- A hand lever locks the tilt of a welding turntable by squeezing a slotted steel plate. This part passes the lever's force to the plate's outer face.
- Plate: arc slot 16.8 mm wide at 53 mm radius, edges broken 0.4 mm.
- Through the slot comes a 16 mm round nose, tapped M10. It ends level with the plate, but can stand about 1 mm proud when the clamped pack is thin. It must never take the squeeze.
- Lever: M10 stud, 20 mm long, which needs at least 12 mm of thread in the nose. It presses through a flat ring, 10.2 mm inside and 24 mm outside.
- Force 5.4 kN. When loosened, the part slides along the slot.
- Screws with 12 mm washers come within 26 mm of the stud's axis.
- 600 a year.

The force comes in on a 24 mm ring and must go out on both sides of a slot, so this part is a short bridge. At 32 mm across it rests on about 135 mm² each side: 5,400 / 270 = 20 MPa on the plate.

A recess, 17 mm wide and 1.5 mm deep, takes the nose when it stands proud, so the squeeze always reaches the pack. The part is 6 mm thick, which leaves 4.5 mm over the recess and 14 mm of stud in the nose. Counted at 4.5 mm throughout, the bridge bears 2,700 N × 6 mm / 73 mm³ = 220 MPa. That calls for C45 rather than mild steel.

It is drilled and parted off the bar, then faced and recessed. The 10.5 mm hole lets the stud pass freely, and the outer rim on the lever's side is chamfered.

CAD program (build123d, mm):

```python
"""Clamp washer."""

import math
from build123d import *

EDGE = 0.5  # chamfer of turned edges, and lead-in of fits
CLAMP_WASHER_D, CLAMP_WASHER_T, CLAMP_HOLE, CLAMP_RECESS_D, CLAMP_RECESS_L = 32, 6, 10.5, 17, 1.5  # the recess takes the nose when the pack is thin


def disc(d, z0, z1, mode=Mode.ADD):
    with Locations((0, 0, (z0 + z1) / 2)):
        Cylinder(d / 2, abs(z1 - z0), mode=mode)


def bore(d, z0, z1):
    disc(d, z0, z1, Mode.SUBTRACT)


def rims(part, *rings):
    """The round edges about the z axis that have these (diameter, z)."""
    rounds = [e for e in part.edges().filter_by(GeomType.CIRCLE) if math.hypot(e.arc_center.X, e.arc_center.Y) < 1e-3]
    return [e for e in rounds if any(abs(2 * e.radius - d) < 1e-3 and abs(e.arc_center.Z - z) < 1e-3 for d, z in rings)]


with BuildPart() as washer:
    disc(CLAMP_WASHER_D, 0, CLAMP_WASHER_T)
    bore(CLAMP_HOLE, 0, CLAMP_WASHER_T)
    bore(CLAMP_RECESS_D, 0, CLAMP_RECESS_L)
    chamfer(rims(washer, (CLAMP_WASHER_D, CLAMP_WASHER_T)), EDGE)

result = washer.part
```
